A screw-in temperature probe measures the bath of a laboratory chiller. I need the part that holds it in the tank's rear wall and lets it be changed from outside.

All depths count from the wall's outer face. The wall is 1.2 mm stainless sheet with a 10.2 mm hole. Over it comes 20 mm of foam with a 14 mm hole.

The probe has an M8 × 1 thread, 10 mm long, under a hexagon of 13 mm. Its stem is 3 mm thick and ends 60 mm from the hexagon's face; at least 30 mm of it should stand in the bath. It seals on a copper ring, 8 × 11.5 × 1 mm. The spanner must reach the hexagon with the foam in place.

Expect water or water-glycol at −20 to 20 °C under less than 0.2 m of head, and the torque of tightening the probe. Yearly number: 1,500.

The probe's hexagon is about 15 mm over its corners and can't enter the foam's 14 mm hole. The boss therefore has to carry the sealing face out past the foam. At 22 mm, it ends 2 mm outside the foam. The stem still reaches 60 − 1 − 22 − 1.2 = 35.8 mm into the bath.

It is turned from 304 bar and tapped, then welded to the stainless wall, so the only seal that is ever opened is the probe's copper ring. A spigot of 10 mm, as long as the wall is thick, centres it in the hole.

The outside is 13.5 mm, which just passes the foam. Less its chamfer, that leaves an end face of 12.9 mm for the 11.5 mm ring.

The thread is 11 mm deep. The probe enters by 9 mm, so it tightens on the ring and not on the thread's end. A 7 mm bore leads the stem on into the tank.

The part in OpenSCAD (millimetres):

```openscad
// Probe boss.

$fn = 96;

T = 1.2;  // thickness of the tank's wall
SPIGOT_D = 10;
PROBE_BOSS_D = 13.5;
PROBE_BOSS_L = 22;
PROBE_THREAD = 8;
PROBE_PITCH = 1;
PROBE_TAPPED = 11;

SPIGOT = [[SPIGOT_D / 2 - 0.3, -T], [SPIGOT_D / 2, 0.3 - T], [SPIGOT_D / 2, 0]];  // locates a boss in the tank's back for welding

outside = PROBE_BOSS_D / 2;
r = PROBE_THREAD / 2;
drilled = (PROBE_THREAD - PROBE_PITCH) / 2;
floor_z = PROBE_BOSS_L - PROBE_TAPPED;

module boss() {
    rotate_extrude()
        polygon(concat(
            [[drilled, -T]],
            SPIGOT,
            [
                [outside, 0],
                [outside, PROBE_BOSS_L - 0.3],
                [outside - 0.3, PROBE_BOSS_L],
                [r, PROBE_BOSS_L],
                [r, floor_z],
                [drilled, floor_z]
            ]
        ));
}

boss();
```
